- Pushes a valve ball off its seat to let a lift table down. One per product, 1,500 a year.
- Datum: the valve block's outer face; depths are measured inward.
- Bore: 8 mm in diameter, 25 mm deep, followed by a 3 mm throat up to the ball. The ball's nearest point is 28.6 mm deep.
- A return port opens into the bore from 20.7 mm depth and must stay open. The oil there is at tank pressure and must not leak out.
- A lever's edge presses the outer end, 23 mm outside the face at rest, and slides on it as it swings 14°.
- The ball needs 2 mm of lift against up to 170 N. The pin must end the movement itself, after 3 mm.
- Return spring: 11.4 mm inside, 14.6 mm outside, 16 mm long as fitted, standing on the block's face.
- Dust outside, oil inside.

The pin is stepped, and each step has one task. A 2 mm nose passes the 3 mm throat and leaves a ring for the oil. It ends 1 mm short of the ball, so the ball seats freely at rest, and 3 mm of travel lifts it 2 mm. At 170 N the nose carries 54 MPa.

The 7.95 mm land guides the pin in its bore, with an O-ring in a groove. Pushed home, it ends 20 mm deep, just clear of the return port.

Outside, an 11 mm collar centres the spring and meets the block's face after 3 mm, which is the stop. A 16 mm head holds the spring, and a dome of 3.5 mm radius lets the lever's edge slide as it swings.

The pin is turned from 420 stainless steel and hardened to about 50 HRC, because the ball and the lever both press on small spots. The land is ground. Stainless needs no coating that would change its fit.

CAD program (OpenSCAD, mm):

```openscad
// Release pin. z = 0 is the block's rear face, with the pin at rest.

$fn = 96;
eps = 0.01;

RELEASE_PIN_D = 7.95;
RELEASE_BODY = 17;
RELEASE_NOSE = [2, 27.6];
RELEASE_TRAVEL = 3;
RELEASE_COLLAR = 11;
RELEASE_HEAD = [16, 3.5];
RELEASE_DOME = 3.5;
RELEASE_LEAD = 0.6;
RELEASE_SEAL = [5.5, 1.5, 2];
RELEASE_SEAL_AT = 7;
RETURN_SPRING = [1.6, 14.6, 4, 22, 16];

// An outside groove, from z0 upward.
module groove(root, outside, z0, width) {
    translate([0, 0, z0])
        difference() {
            cylinder(d = outside + 1, h = width);
            translate([0, 0, -eps])
                cylinder(d = root, h = width + 2 * eps);
        }
}

head = -RETURN_SPRING[4] - RELEASE_HEAD[1];

module pin() {
    difference() {
        union() {
            rotate_extrude()
                polygon([
                    [0, head],
                    [RELEASE_HEAD[0] / 2, head],
                    [RELEASE_HEAD[0] / 2, -RETURN_SPRING[4]],
                    [RELEASE_COLLAR / 2, -RETURN_SPRING[4]],
                    [RELEASE_COLLAR / 2, -RELEASE_TRAVEL],
                    [RELEASE_PIN_D / 2, -RELEASE_TRAVEL],
                    [RELEASE_PIN_D / 2, RELEASE_BODY - RELEASE_LEAD],
                    [RELEASE_PIN_D / 2 - RELEASE_LEAD, RELEASE_BODY],
                    [RELEASE_NOSE[0] / 2, RELEASE_BODY],
                    [RELEASE_NOSE[0] / 2, RELEASE_NOSE[1]],
                    [0, RELEASE_NOSE[1]]
                ]);
            translate([0, 0, head])
                sphere(r = RELEASE_DOME);
        }
        groove(RELEASE_SEAL[0], RELEASE_PIN_D, RELEASE_SEAL_AT, RELEASE_SEAL[2]);
    }
}

pin();
```
